Nameplates of up to 5 kg lie on this surface while a marking head strikes them 82 times a second, and people lean on it with 200 N; 1,200 a year. Datum: the midpoint between two posts at x ±126.5, y 0, whose 6 mm spigots rise 1.3 mm above the supporting plane and have M3 threads inside. They alone set its position. M3 screws also hold it at x ±126.5, y ±119.5, where strips 8 mm wide bear it from x ±52 outward. Mains wiring lies below, so an earth lead is bolted to an M4 stud that is welded underneath at (-104, 105.5). The marking field runs from x -100 to 100 and y -120.5 to 29.5. Two stop strips are screwed on top with M3 at (-77.5, 38.5), (-0.5, 38.5), (-109, -20.5) and (-109, 17.5). Uprights travel past on both sides, 276 mm apart.

It has to be flat and heavy enough not to ring, and everything cut in it is a hole. Laser-cut steel plate does that, 268 x 249 mm, which leaves 4 mm to each passing upright and 3 mm of table in front of the field.

Thickness is 4 mm. As a full-width strip over 231 mm it sags 200 x 231³ / (48 x 210,000 x 1,429) = 0.17 mm under a leaning person, at about 16 MPa. It also gives the stop strips' M3 threads eight turns without nuts.

The posts' spigots enter 6.03 mm seats reamed 1.5 mm deep from below, with 3.4 mm screw holes through to the top. The four corner holes are 3.8 mm, so they clamp without arguing with the posts about position. The plate is tumbled, the earth stud, a separate part, is welded on, and then it is powder coated gloss black. The stud with its flange, the two seats and the four M3 threads are masked: a coat of 0.06 mm would close the seats to 5.91 mm, and the spigots would not enter.

The part in CadQuery (millimetres):

```python
"""Table. z = 0 is its underside; the brief's datum, midway between the posts, lies at y = -8.5."""

import cadquery as cq

SIDES = (-1, 1)
CLEAR = {3: 3.4, 4: 4.5, 5: 5.5, 6: 6.6}
WIDE = {3: 3.8, 4: 5}  # wider clearance holes, for screws that must not set the position
SLIP, REAM_STOCK = 0.03, 0.2  # a hole is this much over the dowel that slips into it; a drill is this much under its reamer
SEAM_Y = -132
WEB_FRONT, WEB_REAR = -121, 104  # the posts stand midway between these
BAR_X = 126.5
TABLE_W = 268
TABLE_REAR = 117
TABLE_T = 4
TABLE_SCREWS = [(s * BAR_X, y) for s in SIDES for y in (-128, 111)]
POSTS = [(s * BAR_X, (WEB_FRONT + WEB_REAR) / 2) for s in SIDES]  # under the table's middle screws; their spigots locate it
POST = 6
POST_SPIGOT = 1.3
FIELD_X, FIELD_Y = -100, 21  # the corner that the strips form
STRIP_W = 18
LONG_STRIP, LONG_PITCH, SHORT_STRIP, SHORT_PITCH = 110, 77, 62, 38
LONG_AT = (FIELD_X + 6 + LONG_STRIP / 2, FIELD_Y + STRIP_W / 2)
SHORT_AT = (FIELD_X - STRIP_W / 2, FIELD_Y - SHORT_STRIP / 2)
STRIP_SCREWS = [(LONG_AT[0] + s * LONG_PITCH / 2, LONG_AT[1]) for s in SIDES] + [(SHORT_AT[0], SHORT_AT[1] + s * SHORT_PITCH / 2) for s in SIDES]

POST_SEAT = POST_SPIGOT + 0.2

table = (
    cq.Workplane("XY")
    .center(0, (SEAM_Y + TABLE_REAR) / 2)
    .rect(TABLE_W, TABLE_REAR - SEAM_Y)
    .extrude(TABLE_T)
    .edges("|Z")
    .fillet(1)
    .faces(">Z")
    .workplane(origin=(0, 0, TABLE_T))
    .pushPoints(TABLE_SCREWS)
    .hole(WIDE[3])
    .pushPoints(POSTS)
    .hole(CLEAR[3])
    .pushPoints(STRIP_SCREWS)
    .hole(3)
)

seat = (
    cq.Workplane("XZ")
    .polyline(
        [
            (0, 0),
            ((POST + SLIP) / 2, 0),
            ((POST + SLIP) / 2, POST_SEAT),
            ((POST - REAM_STOCK) / 2, POST_SEAT),
            (0, POST_SEAT + 0.3 * (POST - REAM_STOCK)),  # the drill's point
        ]
    )
    .close()
    .revolve(360, (0, 0), (0, 1))
)
for x, y in POSTS:
    table = table.cut(seat.translate((x, y, 0)))

result = table
```
